Two of these rods in each gripper push the jaws, one from each end of a crank. The pivots are 40 apart. Heights count from the crank's bearing face. There a flanged plain bush, 4 x 5.5 x 4 with a flange 9.5 across and 0.75 thick, stands round a 4 mm shoulder screw whose head begins at 7. At the jaw a plain bush, 4 x 5.5 x 3, turns on a second 4 mm shoulder; that screw's head lies below, at 0.5, and the jaw's underside is at 5.2, with a 5 mm spigot round the screw down to 4.5. A lug on the jaw stands 5.7 beside that screw's axis. The rod carries 38 N in push or pull, and 151 N if the torque control fails, while it swings about 110 degrees on the crank. Dusty indoor air; 600 a year.

Pivot spacing sets how equally the two jaws move, so both bush seats are reamed in one clamping, in a bar milled from 7075-T6.

The bar is 10 wide, which clears the jaw's lug by 0.7, and 4 thick. It rests on the bush's flange at 0.75, so its top at 4.75 stays 0.45 under the jaw. The weakest section is beside the jaw bush, 4.5 × 4 = 18 mm²; even 151 N makes only 8 MPa there.

At the crank end a round boss rises to 6 thick. It fills the screw's shoulder up to 0.25 below the head, so the link cannot climb. The bush seat there is blind, 5.49 across for a light press, and a 4.3 hole lets the shoulder through. At the jaw end the seat runs right through for the jaw's spigot, and the link keeps 0.25 above the screw head, so small height errors in the jaw do not bind it.

The model, in FreeCAD:

```python
"""Link. The origin is the crank pivot at the link's underside, 0.75 above the crank's bearing face; the jaw pivot lies on +x."""

import FreeCAD as App
import Part
from FreeCAD import Vector

LEAD_IN = 0.3  # chamfer on the bush seats, round the underside and round the boss's top
BEARING_PRESS = 0.01
REAM_STOCK, REAM_RELIEF = 0.2, 0.6  # the drill before a reamer: so much smaller, so much deeper
LINK_L, LINK_W, LINK_T, LINK_BOSS_T = 40, 10, 4, 6
BUSH_D = 5.5
CRANK_BUSH_L = 4
BUSH_FLANGE = (9.5, 0.75)
LINK_PLAY, LINK_HOLE = 0.25, 4.3  # the flange sets the link's height, and its jaw end floats
BUSH_SEAT_D, BUSH_SEAT_L = BUSH_D - BEARING_PRESS, CRANK_BUSH_L - BUSH_FLANGE[1] + LINK_PLAY


def bore(part, x, diameter, depth, lead_in=0):
    """A flat-bottomed hole from below, at x."""
    part = part.cut(Part.makeCylinder(diameter / 2, depth, Vector(x, 0, 0)))
    if lead_in:
        part = part.cut(Part.makeCone(diameter / 2 + lead_in, diameter / 2, lead_in, Vector(x, 0, 0)))
    return part


def reamed(part, x, diameter, depth, lead_in=0):
    """A blind reamed hole from below, at x."""
    part = bore(part, x, diameter, depth, lead_in)
    return bore(part, x, round(diameter - REAM_STOCK, 1), depth + REAM_RELIEF)


def rim(part, z):
    """The edges that lie flat at that height."""
    return [e for e in part.Edges if abs(e.CenterOfMass.z - z) < 1e-4]


def link_outline():
    """The arm, from the middle of the boss to the round jaw end."""
    r = LINK_W / 2
    a, b = Vector(0, -r, 0), Vector(LINK_L, -r, 0)
    c, d = Vector(LINK_L, r, 0), Vector(0, r, 0)
    return Part.Face(Part.Wire([
        Part.LineSegment(a, b).toShape(),
        Part.Arc(b, Vector(LINK_L + r, 0, 0), c).toShape(),
        Part.LineSegment(c, d).toShape(),
        Part.LineSegment(d, a).toShape(),
    ]))


arm = link_outline().extrude(Vector(0, 0, LINK_T))
boss = Part.makeCylinder(LINK_W / 2, LINK_BOSS_T)
link = boss.fuse(arm).removeSplitter()
link = link.makeChamfer(LEAD_IN, rim(link, 0) + rim(link, LINK_BOSS_T))
link = bore(link, 0, LINK_HOLE, LINK_BOSS_T)
link = reamed(link, 0, BUSH_SEAT_D, BUSH_SEAT_L, LEAD_IN)
link = bore(link, LINK_L, BUSH_SEAT_D, LINK_T, LEAD_IN)

result = link
Part.show(result)
```
